- Right half of a drone's tail: boom, upper fin and lower fin. A left half closes it on the upright centre plane.
- Datum: boom axis at the fuselage joint; X aft, Y right, Z up.
- Fuselage joint: half width 31.5, half height 33. A coupler is bonded in as far as X 48; an M3 screw enters it from above at X 36, Y 11.
- Rear end: X 406, half width 27. The motor ring is bonded inside it, X 376 to 404; its four M3 screws are at X 396, 45 degrees off the upright.
- Stabiliser saddle on top at Z 202; landing foot below at Z -226.
- Rudder: hinge at X 358, Z 46 to 198; trailing edge at X 404.
- Rudder servo: on this side, 50 x 54, X 270 to 320, Z 77 to 131.
- Motor controller: lies in the boom's back, X 68 to 156, above Z 22. It and the motor need cooling air.
- A frame inside takes the side loads of fin and foot.
- Dry weather, sun. 150 a year, low tooling cost.

Split upright, the boom and both fins become one shallow shape, at most 31.5 mm deep. One hollow vacuum-forming tool then makes the whole half in ABS, and no separate fin has to be fitted. That suits 150 a year. Bare ABS turns brittle in the sun, so the shell is painted white.

The wall is 1 mm after forming. In the crease between boom and fin the sheet draws down to about 0.6. The frame inside carries the fin's side loads past that line, so I accept it.

The openings are routed. The rudder's runs out through the top of the fin. The controller's notch is open at the centre plane, so the two halves form one bay. The servo opens on this side only, which leaves the left skin whole there. Inner edges of openings are scraped so that fitted parts seat.

Three 8 mm holes under the boom let air in to controller and motor. Two holes of 6.6 mm at the rear end pass the heads of the motor ring's screws, so thrust doesn't bear on the ABS.

The part in FreeCAD (millimetres):

```python
"""Right tail shell.

It lies in the fin's axes: X aft from the aircraft's nose, with the fuselage joint at X 1024, Y up and Z to the left.
"""

import math
import FreeCAD as App
import Part
from FreeCAD import Vector

AFT = Vector(1, 0, 0)
UP = Vector(0, 0, 1)
TAIL_WALL = 1
DRAFT = math.tan(math.radians(1.5))
SEAM = 0.075  # half the bond line between two skins
BURR = (0.45, 0.35)  # scraped off the inner edge of an opening in a thin skin: wide, deep
HULL = [(0, 0, 0, 0, 2.2), (29, 46, 24, 52, 2.3), (67, 69, 38, 83, 2.5), (105, 83, 47, 104, 2.7), (143, 92, 53, 118, 2.9), (190, 95, 57, 124, 3),
        (280, 95, 58, 124, 3), (430, 95, 56, 124, 3), (490, 95, 56, 124, 3), (590, 93, 53, 121, 3), (696, 84, 48, 103, 2.8), (790, 65, 42, 75, 2.6),
        (865, 46, 37, 52, 2.4), (940, 34, 34, 37, 2.2), (990, 31.5, 33, 33, 2.2), (1090, 31.5, 33, 33, 2.2), (1270, 31, 32, 32, 2.2),
        (1400, 27, 27, 27, 2), (1500, 27, 27, 27, 2)]
TOP_FULLNESS = 2.2
TAIL_JOINT = 1024
TAIL_END = 1430
TAIL_SIDE = [(0, 0), (1.5, 1.7), (7, 3.6), (18, 5.1), (32, 5.6), (48, 5.25), (62, 4.37), (74, 2.99), (86, 1.61), (100, 0)]
EDGE = 1.1  # half the thickness of a trailing edge
FIN = dict(lead=[(240, 1293), (130, 1260), (80, 1239), (52, 1216), (30, 1186), (0, 1176), (-30, 1212), (-60, 1268), (-140, 1315), (-260, 1362)],
           trail=(1428, 0), top=TAIL_SIDE, bottom=TAIL_SIDE)
FIN_TOP = 202
FIN_FOOT = -226
FIN_AXES = App.Placement(Vector(), App.Rotation(Vector(1, 0, 0), 90))  # the fin's span is Z, its top side the left
RUDDER = dict(on=FIN, hinge=((1382, 46), (1382, 198)), horn=125, cover=16.8)
HINGE_GAP = 0.5
END_GAP = 1
SERVO_BAY = ((-88, -38), (-48, 6))
FIREWALL_SCREW = 10
RING_SEAT_D = 6.6
AIR_INLETS, AIR_INLET_D = [(x, y) for x in (1104, 1124, 1144) for y in (-22, 22)], 8  # under the boom, for controller and motor
ESC_BAY = (1092, 1180)
ESC_BAY_Z = 22
TAIL_SCREWS = [(x, y) for x in (1013, 1060) for y in (-11, 11)]


def faired(table, at):
    """The table's values at a place, on curves that never overshoot and that leave the first row as a round end does."""
    run = [math.sqrt(abs(row[0] - table[0][0])) for row in table]
    s = math.sqrt(max((at - table[0][0]) * math.copysign(1, table[1][0] - table[0][0]), 0))
    k = min(sum(r <= s for r in run), len(run) - 1) - 1
    step, values = run[k + 1] - run[k], []
    t = (s - run[k]) / step
    for col in range(1, len(table[0])):
        rate = lambda i: (table[i + 1][col] - table[i][col]) / (run[i + 1] - run[i])
        rates = [(rate(max(i - 1, 0)), rate(min(i, len(run) - 2))) for i in (k, k + 1)]
        p, q = (2 * a * b / (a + b) if a * b > 0 else 0 for a, b in rates)
        values.append((1 - t) ** 2 * ((1 + 2 * t) * table[k][col] + t * step * p) + t * t * ((3 - 2 * t) * table[k + 1][col] + (t - 1) * step * q))
    return values


def spread(a, b, count):
    return [a + (b - a) * k / (count - 1) for k in range(count)]


def polar(r, degrees):
    return r * math.cos(math.radians(degrees)), r * math.sin(math.radians(degrees))


ROLL = [polar(1, a)[::-1] for a in range(-24, 91, 6)]  # a ball that rolls along the inside of a skin


def hull(x, inset=0):
    """Half width, height, depth and lower fullness of the fuselage, so far inside its face."""
    rolled = [[size - inset * c for size in faired(HULL, x - inset * s)[:3]] for s, c in ROLL]
    return (*(min(sizes) for sizes in zip(*rolled)), faired(HULL, x)[3])


def hull_half(x, inset=0):
    """Half width, height and fullness of the fuselage's upper half."""
    width, height, depth, full = hull(x, inset)
    return width, height, min(TOP_FULLNESS, full)


def oval(width, high, n, count=21):
    """Half a superellipse from one end of its width to the other; its sides lean in by the draft."""
    rays = [(math.cos(a), abs(math.sin(a))) for a in spread(0, math.pi, count)]
    return [((width - DRAFT * high * s * r) * c * r, high * s * r) for c, s in rays for r in [(abs(c) ** n + s ** n) ** (-1 / n)]]


def hull_z(x, y):
    """Height of the tail boom's back; the tail is parted upright."""
    width, high, n = hull_half(x)
    return (high - DRAFT * abs(y)) * (1 - abs(y / width) ** n) ** (1 / n)


def pointing(at, way, x_dir):
    return App.Placement(at, App.Rotation(x_dir, way.cross(x_dir), way, "ZXY"))


def on_hull(x, y):
    """A place on the fuselage's back: z out of it, x aft."""
    z = lambda dx, dy: hull_z(x + dx, y + dy)
    return pointing(Vector(x, y, z(0, 0)), Vector(z(-1, 0) - z(1, 0), z(0, -1) - z(0, 1), 2), Vector(2, 0, z(1, 0) - z(-1, 0)))


def under_boom(x, y):
    """A place on the underside of the boom, which is as deep as it is high."""
    return App.Placement(Vector(), App.Rotation(Vector(1, 0, 0), 180)) * on_hull(x, -y)


def chord(surface, y):
    """Stations of the leading and the trailing edge."""
    return faired(surface["lead"], y)[0], surface["trail"][0] + surface["trail"][1] * y


def lean(surface, y):
    """How much further along X a wall reaches where the leading edge is swept."""
    return min(math.hypot(1, chord(surface, y + 0.5)[0] - chord(surface, y - 0.5)[0]), 8)


def skin_z(surface, x, y, side=1, inset=0):
    """Height of a flying surface's top (side 1) or bottom (-1), so far inside its face."""
    lead, trail = chord(surface, y)
    table, reach = surface["top" if side > 0 else "bottom"], inset * lean(surface, y)

    def face(x):
        u = max(x - lead, 0) / (trail - lead)
        return faired(table, 100 * u)[0] * (trail - lead) / 100 + EDGE * math.tanh(5 * math.sqrt(u))

    return side * (min(face(x - reach * s) - inset * c for s, c in ROLL) if inset else face(x))


def foil(surface, y, side, inset=0):
    """Points (x, z) along one side of a section, from the nose aft."""
    lead, trail = chord(surface, y)
    lead, trail = lead + inset * lean(surface, y), trail - inset
    places = [lead + (trail - lead) * t * t * (1.5 - t / 2) for t in spread(0, 1, 22)]
    return [(lead, 0)] + [(x, side * max(side * skin_z(surface, x, y, side, inset), 0.05)) for x in places[1:]]


def box(xs, ys, zs):
    return Part.makeBox(*(abs(b - a) for a, b in (xs, ys, zs)), Vector(min(xs), min(ys), min(zs)))


def half_body(curves, side, skirt):
    """A loft through curves that stand on the parting plane z = 0; a drafted skirt reaches past that plane."""
    wires = []
    for curve in curves:
        points = [Vector(*p) for p in curve]
        ends = points[-1], points[0]
        out = Vector(ends[0].x - ends[1].x, ends[0].y - ends[1].y, 0).normalize() * 0.06
        feet = [Vector(p.x, p.y, -side * skirt) + out * (way * (skirt + side * p.z)) for p, way in zip(ends, (1, -1))]
        spline = Part.BSplineCurve()
        spline.interpolate(Points=points, Parameters=[float(k) for k in range(len(points))])
        wires.append(Part.Wire([spline.toShape(), Part.makeLine(ends[0], feet[0]),
                                Part.makeLine(feet[0], feet[1]), Part.makeLine(feet[1], ends[1])]))
    return Part.makeLoft(wires, True, False, False, 8)


def foil_body(surface, spans, side, inset, skirt):
    return half_body([[(x, y, z) for x, z in foil(surface, y, side, inset)] for y in spans], side, skirt)


def boom_and_fin(side, inset, skirt):
    sections = [(x, *hull_half(x, inset)) for x in spread(TAIL_JOINT - 30, TAIL_END + 40, 22)]
    boom = half_body([[(x, y, side * (z - 0.4 * (1 - z / width))) for y, z in oval(high, width, n)] for x, width, high, n in sections], side, skirt)
    return boom, foil_body(FIN, spread(FIN_FOOT - 24, FIN_TOP + 24, 40), side, inset, skirt + 0.5)


def tail_body(side, inset=0, skirt=4):
    """The left (1) or right (-1) half of tail boom and fins, in the fin's axes, longer than the shell."""
    boom, fin = boom_and_fin(side, inset, skirt)
    return boom.fuse(fin).removeSplitter()


def skin(side, wall, xs, ys):
    """One half of the tail, trimmed to length, less the room inside it."""
    return tail_body(side).common(box(xs, ys, (side * SEAM, side * 200))).cut(tail_body(side, wall, 5))


def outline_of(corners, radius=0):
    """A face inside straight edges from corner to corner, which may be rounded."""
    points = [Vector(x, y, 0) for x, y in corners]
    if not radius:
        return Part.Face(Part.makePolygon(points + points[:1]))
    arcs = []
    for before, at, after in zip(points[-1:] + points[:-1], points, points[1:] + points[:1]):
        a, b = (before - at).normalize(), (after - at).normalize()
        half = a.getAngle(b) / 2
        reach = radius / math.tan(half)
        middle = (a + b).normalize() * (radius / math.sin(half) - radius)
        arcs.append((at + a * reach, at + middle, at + b * reach))
    edges = []
    for arc, following in zip(arcs, arcs[1:] + arcs[:1]):
        edges += [Part.Arc(*arc).toShape(), Part.makeLine(arc[2], following[0])]
    return Part.Face(Part.Wire(edges))


def panel(xs, ys, radius=0):
    """A rectangle between limits."""
    return outline_of([(xs[0], ys[0]), (xs[1], ys[0]), (xs[1], ys[1]), (xs[0], ys[1])], radius)


def pierce(shell, side, wall, outlines=(), holes=()):
    """Openings in plan and holes (place, diameter) in a thin skin, scraped inside."""
    cutters = []
    for outline in outlines:
        cutters.append([face.translated(UP * -150).extrude(UP * 300) for face in (outline, outline.makeOffset2D(BURR[0]))])
    for place, d in holes:
        way = place.Rotation.multVec(UP)
        cutters.append([Part.makeCylinder(r, 6, place.Base - way * 3, way) for r in (d / 2, d / 2 + BURR[0])])
    room = tail_body(side, wall - BURR[1], 5)
    for cutter, scraper in cutters:
        shell = shell.cut(cutter).cut(scraper.common(room))
    return shell


def hinge_line(flap):
    """The hinge lies in the top skin."""
    return [Vector(x, y, skin_z(flap["on"], x, y)) for x, y in flap["hinge"]]


def link_axes(flap):
    a, b = hinge_line(flap)
    way = (b - a).normalize()
    aft = way.cross(UP).normalize()
    return pointing(a + way * ((flap["horn"] - a.y) / way.y), aft.cross(way), aft)


def flap_cutout(flap, past=0):
    """What is cut from both skins, in plan."""
    (x0, y0), (x1, y1) = flap["hinge"]
    front = lambda y: (x0 + (x1 - x0) * (y - y0) / (y1 - y0) - HINGE_GAP, y)
    ys = y0 - END_GAP, y1 + END_GAP + past
    return outline_of([front(ys[0]), front(ys[1]), *((chord(flap["on"], y)[1] + 8, y) for y in ys[::-1])])


def servo_opening(flap):
    axes = link_axes(flap)
    corners = [axes.multVec(Vector(x, y, -flap["cover"])) for x in SERVO_BAY[0] for y in SERVO_BAY[1]]
    return outline_of([(corners[k].x, corners[k].y) for k in (0, 1, 3, 2)], 3)


def radial(r, angle, z):
    """A place at radius r about Z whose own z points outward."""
    return pointing(Vector(*polar(r, angle), z), Vector(*polar(1, angle), 0), UP)


def esc_notch():
    """In the fin's axes."""
    return panel(ESC_BAY, (ESC_BAY_Z, ESC_BAY_Z + 22), 3.5)


def cruise_axes():
    """On the firewall's aft face, z aft."""
    return pointing(Vector(TAIL_END, 0, 0), AFT, UP)


def firewall_screws(r):
    return [radial(r, angle, -FIREWALL_SCREW) for angle in (45, 135, 225, 315)]


side = -1

holes = ([(on_hull(x, y), 3.4) for x, y in TAIL_SCREWS if x > TAIL_JOINT] + [(under_boom(x, y), AIR_INLET_D) for x, y in AIR_INLETS]
         + [(cruise_axes() * place, RING_SEAT_D) for place in firewall_screws(hull(TAIL_END)[0])])

shell = skin(side, TAIL_WALL, xs=(TAIL_JOINT + SEAM, TAIL_END), ys=(FIN_FOOT, FIN_TOP))
boom, fin = boom_and_fin(side, 0.6 * TAIL_WALL, 6)
shell = shell.cut(boom.common(fin))  # the sheet thins over the crease between them
shell = pierce(shell, side, TAIL_WALL, [flap_cutout(RUDDER, past=12), esc_notch(), servo_opening(RUDDER)],
               [(FIN_AXES.inverse() * place, d) for place, d in holes if place.Base.y * side < 0])

result = shell.removeSplitter()
Part.show(result)
```
